- Insulates the wound coils from the stator iron in one slot of a servo motor; the slot holds one side of each of two neighbouring coils. Twelve to a motor, 60,000 a year.
- Slot, measured from the motor's axis: between two teeth 6.4 mm wide and 30 degrees apart, from 27.2 mm at the backs of the tooth tips, measured along the slot's middle, to 38.2 mm at the slot's floor, measured along each tooth. Corner radius 0.5 mm.
- Slot mouth: 2 mm wide. A winding needle passes through it, and the liner goes in before winding.
- Stack: 80 mm long, with a moulded insulator 2.5 mm thick on each end that has the same slot.
- After winding, a flat wedge slides in along the backs of the tooth tips.
- 600 V DC link, winding at 120 °C and more, potted in epoxy afterwards.

The slot has to lose as little copper room as possible, so the liner is a film, 0.25 mm thick. At 600 V that is 2.4 kV/mm. The material is a PET and aramid laminate of class 155, cut flat on a steel-rule die and folded hot over a form.

It follows the whole slot with 0.02 mm of play: floor, both flanks, and two lips that cover the backs of the tooth tips. The lips stop 0.05 mm short of the mouth's edges, so they stay out of the needle's way, and they give the later wedge a surface to slide on.

The length is 85 mm. Each end therefore lies inside the end insulator's slot, and no bare iron shows at the joint, where the wire turns the corner. The film is springy: it is pinched to go in and opens against the slot by itself.

The part in build123d (millimetres):

```python
"""Slot liner."""

import math
from build123d import *

SHEET, SHEETS = 0.5, 160
STACK = SHEET * SHEETS
SLOTS = 12
TOOTH_W = 6.4
SLOT_IN = 27.2
SLOT_OUT = 38.2
SLOT_MOUTH = 2
LINER_T = 0.25
INSULATOR_T = 2.5


def polar(radius, angle):
    return radius * math.cos(math.radians(angle)), radius * math.sin(math.radians(angle))


def outline(points, plane=Plane.XZ):
    """A closed sketch through (u, v) or (u, v, corner radius)."""
    with BuildSketch(plane) as sketch:
        with BuildLine():
            Polyline(*[p[:2] for p in points], close=True)
        make_face()
        for u, v, radius in (p for p in points if len(p) == 3):
            fillet(sketch.vertices().sort_by_distance((u, v, 0))[0], radius)
    return sketch.sketch


def on_tooth(u, v, side=1):
    """A point of the slot on +x, given along (u) and off (v) the middle of the tooth beside it."""
    c, s = polar(1, 180 / SLOTS)
    return u * c + v * s, side * (u * s - v * c)


def on_flank(x, v, side=1):
    """The point of the slot on +x that lies at x, and v off the middle of the tooth beside it."""
    c, s = polar(1, 180 / SLOTS)
    return x, side * (x * s - v) / c


LINER_L, LINER_PLAY, LINER_BEND = STACK + 2 * INSULATOR_T, 0.02, 0.3


def liner_points(inset, radius):
    """A face of the slot liner, from lip to lip; the lips cover the tooth tips up to the mouth."""
    half = TOOTH_W / 2
    side = lambda s: [(SLOT_IN + inset, s * (SLOT_MOUTH / 2 + 0.05)), (*on_flank(SLOT_IN + inset, half + inset, s), radius),
                      (*on_tooth(SLOT_OUT - inset, half + inset, s), radius)]
    return side(-1) + [((SLOT_OUT - inset) / polar(1, 180 / SLOTS)[0], 0, radius)] + side(1)[::-1]


LINER_SECTION = liner_points(LINER_PLAY, LINER_BEND + LINER_T) + liner_points(LINER_PLAY + LINER_T, LINER_BEND)[::-1]

with BuildPart() as liner:
    extrude(outline(LINER_SECTION, Plane.XY), amount=LINER_L, dir=(0, 0, 1))

result = liner.part
```
